A robot arm stands on a travelling carriage. The piece between them locates the arm and lets it be exchanged without realigning. Origin: centre of the carriage's flat top.

Requirements:
- Carriage: M10 threads, 20 mm deep, at (±90, ±75); two 8 mm pins stand 8 mm proud at (±100, 0).
- Arm's foot: 190 mm round, four M8 screws on a 170 mm circle at 45°, reaching 15 mm below its face. It is located by two 8 mm pins on the same circle, at 0° and 180°.
- A sheet cover surrounds the piece, its top 23 mm above the carriage. The foot's face must be at least 10 mm higher.
- Tilting moment 330 Nm in any direction.
- Room: x within ±114, y within ±106.
- Workshop air with spatter. 500 a year.

Two hole patterns have to sit true to each other in one stiff piece, so it is milled from 6061 plate, 220 x 200 x 40 mm with 16 mm corner radii. Powder coating stands up to the workshop. The underside, the foot's seat, the recesses and all holes are masked: a coat there would spoil the arm's alignment, choke pin holes and threads, and insulate the carriage, which is earthed from the foot through this piece.

The 40 mm thickness puts the foot 17 mm above the cover. It also leaves depth for pin holes from both faces. The M10 heads are sunk 12 mm, which leaves 28 mm under them, so a 45 mm screw engages 17 mm of the carriage's thread. Their recesses lie outside the foot and stay reachable.

A tilt of 330 Nm straight away from one M8 screw loads it most, with 330 000 / (2 x 85) = 1.9 kN. The threads are 20 mm deep, and the screws engage 15 mm of them, 1.9 diameters.

Underneath, one carriage pin enters an 8.02 mm hole and the other a slot with 2 mm of length, so a small error in pin spacing cannot jam the plate. On top, both 8 mm holes take pressed pins for the foot.

CAD program (OpenSCAD, mm):

```openscad
/* Robot plate. */

$fn = 96;

PITCH = 1.25;  // M8
CLEARANCE = 11;  // M10
HEAD = 16;  // M10, ISO 4762
DRILL_POINT = 0.3;  // of the diameter, at 118 degrees
FOOT_CIRCLE = 170;
FOOT_PIN = 8;
// of two locating pins, one enters a hole and one a slot
PIN_SEAT = FOOT_PIN + 0.02;
PIN_SEAT_DEPTH = 9;
PIN_SLOT = 2;
ROBOT_PLATE = [220, 200, 40];
ROBOT_PLATE_CORNER = 16;
ROBOT_PLATE_HOLES = [180, 150];
PLATE_PINS = [[-100, 0], [100, 0]];
eps = 0.01;

// Holes have their mouth at the origin and go down. Depths are those of the full diameter.

module blind_hole(wide, wide_depth, d, depth) {
    rotate_extrude()
        polygon([
            [0, eps], [wide / 2, eps],
            [wide / 2, -wide_depth], [d / 2, -wide_depth],
            [d / 2, -depth], [0, -depth - DRILL_POINT * d]
        ]);
}

module tapped(size, depth, pitch) {
    blind_hole(size, depth, round((size - pitch + 0.01) * 10) / 10, depth + 3 * pitch);
}

module passage(depth, sunk) {
    translate([0, 0, -depth - eps])
        cylinder(d = CLEARANCE, h = depth + 2 * eps);
    translate([0, 0, -sunk])
        cylinder(d = ceil(HEAD + 1), h = sunk + eps);
}

module pin_hole(size, depth) {
    blind_hole(size, depth, round((size - 0.15) * 100) / 100, depth + 1);
}

module pin_slot() {
    translate([0, 0, -eps])
        linear_extrude(PIN_SEAT_DEPTH + eps)
            hull()
                for (x = [-PIN_SLOT / 2, PIN_SLOT / 2])
                    translate([x, 0])
                        circle(d = PIN_SEAT);
}

module slab(size, corner) {
    linear_extrude(size[2])
        offset(r = corner)
            square([size[0] - 2 * corner, size[1] - 2 * corner], center = true);
}

module robot_plate_holes() {
    top = ROBOT_PLATE[2];

    for (x = [-1, 1], y = [-1, 1])
        translate([x * ROBOT_PLATE_HOLES[0] / 2, y * ROBOT_PLATE_HOLES[1] / 2, top])
            passage(top, 12);

    for (a = [45 : 90 : 315])
        rotate([0, 0, a])
            translate([FOOT_CIRCLE / 2, 0, top])
                tapped(8, 20, PITCH);

    for (a = [0, 180])
        rotate([0, 0, a])
            translate([FOOT_CIRCLE / 2, 0, top])
                pin_hole(FOOT_PIN, 8);

    translate(PLATE_PINS[0])
        mirror([0, 0, 1])
            pin_hole(PIN_SEAT, PIN_SEAT_DEPTH);
}

difference() {
    slab(ROBOT_PLATE, ROBOT_PLATE_CORNER);
    robot_plate_holes();
    translate(PLATE_PINS[1])
        pin_slot();
}
```
